Under a model helicopter's rotor head, a block slides 7 mm up and down on the 9.96 mm mast while turning with it at 2,200 rpm, and carries two small levers. With the mast's axis and the levers' pivots as zero, the pivots' axes run along y at x = -8 and x = +8 mm; the levers seat on faces at y = +7.5 and y = -7.5 mm, and their M3 screws reach 5.5 mm into the block. Two fixed 2 mm pins at (8, 4) and (-8, -4) mm turn the block; they hang from a collar whose underside is at +18 mm and end at -5 mm, and must never leave it. 300 a year.

The hard case is the lowest position, where the block drops 7 mm and could slip off the pins. I therefore let it stand higher above the pivots than below: +8.5 and -5 mm. At the bottom 6.5 mm of pin is still engaged; at the top 2.5 mm stays free under the collar. The 13.5 mm height also guides it well on the mast.

It is milled from 6061, as a block 22.4 x 15 mm. The bore is reamed to 10 mm. The pin holes are 2.1 mm, loose enough for the mast alone to guide, and have chamfered mouths.

The pivots' threads are M3, 7 mm deep. They run beside the bore with 1.5 mm of metal between, and each stops short of the pin hole on the same side.

CAD program (build123d, mm):

```python
"""Washout base."""

from build123d import *

LEAD = 0.3                       # lead-in chamfer of seats and shaft ends
PITCH = {2: 0.4, 2.5: 0.45, 3: 0.5, 4: 0.7}
PIN_D = 2
MAST_D = 10
Y = Vector(0, 1, 0)
Z = Vector(0, 0, 1)
WASHOUT_PIVOT = 8
WASHOUT_HALF = 7.5
WASHOUT_H = 10
WASHOUT_RISE = 3.5                           # the base stands so much higher above its pivots, to stay on the pins
PHASE_PIN = (8, 4)
SUB = Mode.SUBTRACT


def half_section(points):
    """A closed half section (r, z), to revolve about Z."""
    with BuildSketch(Plane.XZ) as sketch:
        with BuildLine():
            Polyline(*points, close=True)
        make_face()
    return sketch.sketch


def hole(d, at, way, depth, lead=0.0, far_lead=0.0):
    """A plain hole from the point at along way, with chamfers at its mouths."""
    r = d / 2
    mouth = [(r + lead, 0), (r, lead)] if lead else [(r, 0)]
    end = [(r, depth - far_lead), (r + far_lead, depth)] if far_lead else [(r, depth)]
    place = Plane(at, z_dir=way)
    revolve(place * half_section([(0, 0), *mouth, *end, (0, depth)]), Axis(at, way), mode=SUB)


def tapped(d, at, way, depth):
    """A blind tapped hole: the thread, two pitches of core hole and the drill's point."""
    core, drilled = (d - PITCH[d]) / 2, depth + 2 * PITCH[d]
    section = half_section([(0, 0), (d / 2, 0), (d / 2, depth), (core, depth), (core, drilled), (0, drilled + 0.6 * core)])
    revolve(Plane(at, z_dir=way) * section, Axis(at, way), mode=SUB)


top, height = WASHOUT_H / 2 + WASHOUT_RISE, WASHOUT_H + WASHOUT_RISE
with BuildPart() as base:
    with BuildSketch(Plane.XY.offset(top)):
        RectangleRounded(2 * WASHOUT_PIVOT + 6.4, 2 * WASHOUT_HALF, 0.8)
    extrude(amount=-height)
    hole(MAST_D, Z * top, -Z, height, LEAD)
    for s in (-1, 1):
        hole(PIN_D + 0.1, (s * PHASE_PIN[0], s * PHASE_PIN[1], top), -Z, height, LEAD)
        tapped(3, (-s * WASHOUT_PIVOT, s * WASHOUT_HALF, 0), Y * -s, 7)

result = base.part
```
